This middle housing of a hobby servo joins a lower cover at z = 3.6 mm to an upper one at 14.5, with z from the servo's underside and x from the middle of the 23.5 x 11.5 footprint. Against shoulders at z = 13.9 it locates a motor (10 x 8 across flats, 3.4 nose) at x = 5.5 and a sensor (9 x 8 from z = 4.5 to 9.5, with a 5 neck above it and a 3.6 bush) at x = -5.9, and between them at x = -0.2 the foot of a 1 mm gear pin, held at both ends, that takes 105 N sideways; these centres must hold within 0.05. A 9.54 wheel turns on the pin from z = 14.95, the upper cover is 21.9 x 9.9 inside less 1.9 square corner posts, the lower has an inner rebate 0.45 wide and 0.8 deep, 17.1 long on each side and 5.1 at the +x end, 1.2 screws pass at x = ±10.35, y = ±4.35, a circuit board 9.6 wide lies in the lower cover with its top at z = 2.3, and a flat lead 0.9 thick leaves at the -x end from that height, through a notch 4.4 wide in the lower cover; 30,000 a year.

The centres decide the shape. A single deck, 0.9 mm thick, carries all three seats, and one mould half forms them, so they cannot shift against each other. It is moulded in PA6-GF30, stiff enough for thin walls.

The bush and nose holes are 0.02 larger than their parts, for glue. The pin's hole is 0.99, a light press, and a cross rib 2 mm deep under the deck closes its bottom and stiffens it against the pin's side load. Ribs stop motor and sensor turning: they stand 0.03 off the motor's flats at the deck and, through their draft, 0.07 to 0.11 off the sensor's, which lie lower.

The deck's rim rises to z = 15.6 inside the upper cover and locates it with 0.05 of gap. It is open for 7 mm beside the pin, because the 9.54 wheel would otherwise hit it. Below, a lip 0.4 thick and 0.6 high enters the rebate, and a tongue at the -x end squeezes the lead by 0.2.

The model, in FreeCAD:

```python
"""Middle case."""

import math

import FreeCAD as App
import Part
from FreeCAD import Vector

LENGTH = 23.5
WIDTH = 11.5
WALL, INSIDE_R = 0.8, 0.25
CORNER_R = 0.6
SEAM_BREAK = 0.1
DRAFT = 0.5
SHORT_DRAFT = 1
LOWER_SEAM = 3.6
UPPER_SEAM = 14.5
SCREW_INSET, SCREW_BOSS_R, PILOT_BOSS_R = 1.4, 1.35, 1.3  # from both outer faces; corner bosses below and above the gear deck
SCREW_HOLE_D = 1.35
DECK_UNDER, DECK_TOP = 13.9, 14.8
REGISTER_TOP, REGISTER_GAP, REGISTER_BREAK = 15.6, 0.05, 7  # the deck's rim locates the top cover, and is open beside the first wheel
LIP_T, LIP_H, LIP_GAP, SIDE_LIP_L, END_LIP_L = 0.4, 0.6, 0.05, 17, 5  # stepped lower joint
RIB_T, RIB_GAP, POT_RIB_PITCH, MOTOR_RIB_PITCH, RIB_FOOT_W = 0.9, 0.03, 3.2, 4, 0.7
BRIDGE_T, BRIDGE_H = 1.3, 2  # cross rib under the gear pin
LEAD_IN, SMALL_LEAD_IN = 0.3, 0.2  # the small one where the wall has no room for more
GLUE_GAP, END_ROOM = 0.02, 0.2  # the room over lip, board and pin lets the seams close
OUTPUT_X = -5.9
CENTRES = 5.7
PIN_X = OUTPUT_X + CENTRES
MOTOR_X = PIN_X + CENTRES
GEAR_A_Z = 14.95
PIN_D = 1
PIN_L = 12
PIN_Z = 13.9
PIN_SEAT_D = 2.4
PIN_GRIP = 0.01
MOTOR_FLATS = 8
NOSE_D = 3.4
POT_BUSH_D = 3.6
BOARD_W = 9.6
BOARD_Z = 1.5
BOARD_PLAY = 0.1
BOARD_T = 0.8
BOARD_TOP = BOARD_Z + BOARD_T
CORE_D = 0.9
LEAD_NOTCH_W = 4.4
LEAD_SQUEEZE = 0.2
LEAD_Z = BOARD_TOP + CORE_D / 2
SCREW_PLACES = [(sx * (LENGTH / 2 - SCREW_INSET), sy * (WIDTH / 2 - SCREW_INSET)) for sx in (-1, 1) for sy in (-1, 1)]


def corner_wire(corner, z):
    """A closed outline from its first-quadrant corner: point, arc start, arc middle, arc end, point."""
    edges = []
    start = Vector(corner[0][0], -corner[0][1], z)
    for sx, sy in ((1, 1), (-1, 1), (-1, -1), (1, -1)):
        points = [Vector(sx * x, sy * y, z) for x, y in corner]
        if sx * sy < 0:
            points.reverse()
        a, b, middle, c, d = points
        for p, q in ((start, a), (a, b)):
            if p.distanceToPoint(q) > 1e-6:
                edges.append(Part.makeLine(p, q))
        edges.append(Part.Arc(b, middle, c).toShape())
        if c.distanceToPoint(d) > 1e-6:
            edges.append(Part.makeLine(c, d))
        start = d
    return Part.Wire(edges)


def case_outline(z, gap=0):
    """The rounded outside of the case, moved in by the gap."""
    x, y, r = LENGTH / 2 - gap, WIDTH / 2 - gap, CORNER_R - gap
    k = r * (1 - math.sqrt(0.5))
    return corner_wire([(x, y - r), (x, y - r), (x - k, y - k), (x - r, y), (x - r, y)], z)


def room_outline(z, gap=0, boss_radius=SCREW_BOSS_R):
    """The inside of the case at a seam, between the four screw bosses."""
    x, y = LENGTH / 2 - WALL - gap, WIDTH / 2 - WALL - gap
    screw_x, screw_y = LENGTH / 2 - SCREW_INSET, WIDTH / 2 - SCREW_INSET
    r = boss_radius + gap
    # a wall further in than the screws cuts the boss arcs short
    reach = math.sqrt(r**2 - max(0, WALL + gap - SCREW_INSET) ** 2)
    k = r * math.sqrt(0.5)
    return corner_wire(
        [
            (x, screw_y - reach),
            (min(x, screw_x), screw_y - reach),
            (screw_x - k, screw_y - k),
            (screw_x - reach, min(y, screw_y)),
            (screw_x - reach, y),
        ],
        z,
    )


def rib_outline(x, y, length, width, z):
    """A rectangle about its centre."""
    corners = [(-1, -1), (1, -1), (1, 1), (-1, 1), (-1, -1)]
    return Part.makePolygon([Vector(x + sx * length / 2, y + sy * width / 2, z) for sx, sy in corners])


def drafted(outline, start, end, angle=DRAFT):
    """An outline drawn from one height to another, narrowing as it goes."""
    inset = abs(end - start) * math.tan(math.radians(angle))
    return Part.makeLoft([outline(start, 0), outline(end, inset)], True, True)


def edges_at(part, z):
    """The edges that lie at one height."""
    return [e for e in part.Edges if all(abs(v.Z - z) < 1e-4 for v in e.Vertexes)]


def hollow(outline, mouth, floor):
    """A drafted pocket with its floor rounded into its walls."""
    pocket = drafted(outline, mouth, floor)
    return pocket.makeFillet(INSIDE_R, edges_at(pocket, floor))


def block(x, y, z, length, width, height):
    """A box centred on x and y, standing on z."""
    return Part.makeBox(length, width, height, Vector(x - length / 2, y - width / 2, z))


def rims(part, z, diameter):
    """The circular edges of one diameter at one height."""
    return [
        e
        for e in part.Edges
        if isinstance(e.Curve, Part.Circle) and abs(e.CenterOfMass.z - z) < 1e-3 and abs(2 * e.Curve.Radius - diameter) < 1e-3
    ]


room = hollow(room_outline, LOWER_SEAM, DECK_UNDER)
register = Part.Face(room_outline(UPPER_SEAM, REGISTER_GAP, PILOT_BOSS_R))
deck = Part.Face(room_outline(DECK_TOP, REGISTER_GAP + WALL, PILOT_BOSS_R))
rib_face, rib_under = MOTOR_FLATS / 2 + RIB_GAP, LOWER_SEAM - LIP_H
rib_w = WIDTH / 2 - WALL + LIP_T / 2 - rib_face
rib_xs = [x + side * pitch / 2 for x, pitch in ((OUTPUT_X, POT_RIB_PITCH), (MOTOR_X, MOTOR_RIB_PITCH)) for side in (-1, 1)]

case = drafted(case_outline, LOWER_SEAM, UPPER_SEAM)
case = case.makeChamfer(SEAM_BREAK, edges_at(case, LOWER_SEAM) + edges_at(case, UPPER_SEAM))

# gear deck with the rim that stands up into the top cover, and the lower seat of the gear pin
case = case.fuse(register.extrude(Vector(0, 0, REGISTER_TOP - UPPER_SEAM))).removeSplitter()
case = case.makeChamfer(LEAD_IN, edges_at(case, REGISTER_TOP))
case = case.cut(deck.extrude(Vector(0, 0, REGISTER_TOP - DECK_TOP)))
case = case.cut(block(PIN_X, 0, DECK_TOP, REGISTER_BREAK, WIDTH, REGISTER_TOP - DECK_TOP)).removeSplitter()
case = case.fuse(Part.makeCylinder(PIN_SEAT_D / 2, GEAR_A_Z - DECK_TOP, Vector(PIN_X, 0, DECK_TOP))).removeSplitter()

# room for motor and potentiometer
case = case.cut(room)

# locating lip, and the tongue that clamps the lead
lip = [block(0, side * (WIDTH / 2 - WALL + LIP_T / 2), rib_under, SIDE_LIP_L, LIP_T, LIP_H) for side in (-1, 1)]
lip.append(block(LENGTH / 2 - WALL + LIP_T / 2, 0, rib_under, LIP_T, END_LIP_L, LIP_H))
case = case.fuse(lip).removeSplitter()
lip_ends = [
    e
    for e in edges_at(case, rib_under)
    if abs(e.CenterOfMass.y) > WIDTH / 2 - WALL + LIP_T - 1e-3 or e.CenterOfMass.x > LENGTH / 2 - WALL + LIP_T - 1e-3
]
case = case.makeChamfer(SMALL_LEAD_IN, lip_ends)
tongue_h = LOWER_SEAM - LEAD_Z - CORE_D / 2 + LEAD_SQUEEZE
tongue = block((WALL - LENGTH) / 2, 0, LOWER_SEAM - tongue_h, WALL, LEAD_NOTCH_W - 2 * LIP_GAP, tongue_h)
case = case.fuse(tongue).removeSplitter()

# ribs on the flats of motor and potentiometer; the outer four reach down to the board
ribs = []
for x in rib_xs:
    for side in (-1, 1):
        y = side * (rib_face + rib_w / 2)
        ribs.append(drafted(lambda z, gap: rib_outline(x, y, RIB_T - 2 * gap, rib_w - 2 * gap, z), DECK_UNDER, rib_under))
case = case.fuse(ribs).removeSplitter()
foot_h = rib_under - BOARD_TOP - END_ROOM
feet = [
    block(x, side * ((BOARD_W - RIB_FOOT_W / 2) / 2 - BOARD_PLAY), rib_under - foot_h, RIB_T - 2 * BOARD_PLAY, RIB_FOOT_W, foot_h)
    for x in (rib_xs[0], rib_xs[-1])
    for side in (-1, 1)
]
case = case.fuse(feet).removeSplitter()

# cross rib under the gear pin, flared into the deck
tip = BRIDGE_T / 2 - BRIDGE_H * math.tan(math.radians(SHORT_DRAFT))
side = [(BRIDGE_T / 2 + LEAD_IN, DECK_UNDER), (BRIDGE_T / 2, DECK_UNDER - LEAD_IN), (tip, DECK_UNDER - BRIDGE_H)]
bridge_y = (WIDTH - WALL) / 2
points = [Vector(PIN_X - x, -bridge_y, z) for x, z in side] + [Vector(PIN_X + x, -bridge_y, z) for x, z in reversed(side)]
bridge = Part.Face(Part.makePolygon(points + points[:1])).extrude(Vector(0, 2 * bridge_y, 0))
case = case.fuse(bridge).removeSplitter()

# seats of potentiometer bush, motor nose and gear pin
for x, d in ((OUTPUT_X, POT_BUSH_D + GLUE_GAP), (MOTOR_X, NOSE_D + GLUE_GAP)):
    case = case.cut(Part.makeCylinder(d / 2, DECK_TOP - DECK_UNDER, Vector(x, 0, DECK_UNDER)))
    case = case.makeChamfer(LEAD_IN, rims(case, DECK_UNDER, d))
case = case.cut(Part.makeCylinder((PIN_D - PIN_GRIP) / 2, PIN_L, Vector(PIN_X, 0, PIN_Z)))
case = case.makeChamfer(SMALL_LEAD_IN, rims(case, GEAR_A_Z, PIN_D - PIN_GRIP))
for x, y in SCREW_PLACES:
    case = case.cut(Part.makeCylinder(SCREW_HOLE_D / 2, UPPER_SEAM - LOWER_SEAM, Vector(x, y, LOWER_SEAM)))
case = case.makeChamfer(LEAD_IN, rims(case, LOWER_SEAM, SCREW_HOLE_D))

result = case
Part.show(result)
```
